We need a fixed abutment for tensioning a robot's base belt. Two M4 × 25 hexagon screws push the motor away from it, with about 100 N in all, and are then locked by nuts.

Datum: the axis of a stop pin on the deck, x toward the motor. The motor's side is at x 17.7, and its flange spans 6 to 12.5 mm above the deck. The screws should push it at y ±18. The deck has M4 threads at x 11.5, y ±11.

The pin is 12 mm thick with a 14 mm collar. In a crash it bends sideways, and nothing may prop it. A gear housing lies beyond x −12. A lug on the turning part sweeps past 27 mm above the deck.

Indoor use; 200 a year.

The pin stands exactly where the block wants to be, so the block becomes a U around it. The gap is 23 mm wide and its round end is centred at x −3, so the pin's shank can bend 4.6 mm to each side before it touches a jaw.

Each arm of the U is a jaw 10 mm thick with an M4 thread right through it, 9.5 mm above the deck. The screw tips then land near the middle of the motor's flange. Ten millimetres is ample thread for 50 N a screw.

A foot 5 mm thick joins the jaws on the motor side and takes the two deck screws. It ends at x 15.5, 2.2 mm short of the motor. The top is at 22 mm, 5 mm under the passing lug.

I mill it from 6061: the piece is small, its outer faces are square to each other, and 200 a year would not repay a tool.

The model, in build123d:

```python
"""Tension block."""

import math
from collections import namedtuple
from functools import cache
from build123d import *

LEAD_IN = 0.5
PITCH = {2.5: 0.45, 3: 0.5, 4: 0.7, 5: 0.8, 6: 1, 8: 1.25}
CLEAR = {3: 3.4, 4: 4.5, 5: 5.5, 6: 6.6, 8: 9}


def grid(xs, ys):
    return [(x, y) for x in xs for y in ys]


def both(v, about=0):
    return about - v, about + v


BLOCK_X, BLOCK_W, BLOCK_HALF, BLOCK_LOW, BLOCK_TOP, BLOCK_STEP = 69, 10, 24, 17, 22, 15
BLOCK_GAP, BLOCK_FOOT, BLOCK_FOOT_TO = 23, 5, 15.5  # the block stands round the J1 stop, and a low foot joins its two jaws
BLOCK_SCREWS, JACK_Z, JACK_YS = grid((BLOCK_X + 11.5,), both(11)), 9.5, both(18)


def face(way, at):
    """The plane at that coordinate which looks that way. Points on it are (x, y) for Z, (z, y) for X and (x, z) for Y."""
    axis, sign = "XYZ".index(way[1]), 1 if way[0] == "+" else -1
    return lambda u, v: Plane(origin=((at, v, u), (u, at, v), (u, v, at))[axis], z_dir=[sign * (k == axis) for k in range(3)])


def moved(place, points):
    return [tuple((place * Pos(*p)).position)[:2] for p in points]


Holes = namedtuple("Holes", "note kind d depth on points")


def tap_drill(d):
    return round(d - PITCH[d], 2)


def drilled_depth(h):
    return h.depth + (2 * PITCH[h.d] if h.kind == "tap" else 1 if h.kind == "ream" else 0)


def turned(*profile):
    """A solid of revolution about z, through (r, z) corners."""
    with BuildPart() as part:
        with BuildSketch(Plane.XZ):
            Polygon(*profile, align=None)
        revolve(axis=Axis.Z)
    return part.part


@cache
def hole_shape(kind, d, depth):
    r, edge = d / 2, LEAD_IN * (kind in ("bore", "seat"))
    corners = [(0, 0.01), (r + edge, 0.01), *[(r + edge, 0), (r, -edge)] * bool(edge), (r, -depth)]
    if kind in ("tap", "ream"):
        core, floor = (tap_drill(d) if kind == "tap" else d - 0.2) / 2, drilled_depth(Holes("", kind, d, depth, None, None))
        return turned(*corners, (core, -depth), (core, -floor), (0, -floor - core * math.tan(math.radians(20))))
    return turned(*corners, (0, -depth))


def holes(*patterns):
    """Cuts these hole patterns out of the part that is being built."""
    for h in patterns:
        with Locations(*[h.on(*p).location for p in h.points]):
            add(hole_shape(h.kind, h.d, h.depth), mode=Mode.SUBTRACT)


def round_off(sketch, *corners):
    """Fillets the corners of the sketch in hand that lie nearest to each (x, y, radius)."""
    for x, y, r in corners:
        fillet(sketch.vertices().sort_by_distance((x, y, 0))[0], r)


def outline(*corners):
    """A polygon through (x, y) or (x, y, radius) corners."""
    with BuildSketch() as shape:
        Polygon(*[c[:2] for c in corners], align=None)
        round_off(shape, *[c for c in corners if len(c) > 2 and c[2]])
    return shape.sketch


def oblong(x0, x1, y0, y1, r=0):
    return outline((x0, y0, r), (x1, y0, r), (x1, y1, r), (x0, y1, r))


def slots(points, d, travel, angle=0):
    with BuildSketch() as shape:
        with Locations(*points):
            SlotCenterToCenter(travel, d, rotation=angle)
    return shape.sketch


def box(x0=-400, x1=400, y0=-400, y1=400, z0=-400, z1=400):
    return Solid.make_box(x1 - x0, y1 - y0, z1 - z0, Plane(origin=(x0, y0, z0)))


BLOCK_HOLES = [
    Holes("screws", "drill", CLEAR[4], BLOCK_FOOT, face("+Z", BLOCK_FOOT), moved(Pos(-BLOCK_X, 0), BLOCK_SCREWS)),
    Holes("jack screws", "tap through", 4, BLOCK_W, face("-X", -BLOCK_W / 2), grid((JACK_Z,), JACK_YS)),
]


def block_outline():
    """Its gap leaves the stop's pin room to bend."""
    return oblong(-BLOCK_W / 2, BLOCK_FOOT_TO, *both(BLOCK_HALF)) - slots([(-13, 0)], BLOCK_GAP, 20)


with BuildPart() as block:
    extrude(block_outline(), amount=BLOCK_TOP)
    add([box(x0=BLOCK_W / 2, z0=BLOCK_FOOT), box(y0=BLOCK_STEP, z0=BLOCK_LOW), box(y1=-BLOCK_STEP, z0=BLOCK_LOW)], mode=Mode.SUBTRACT)
    holes(*BLOCK_HOLES)

result = block.part
```
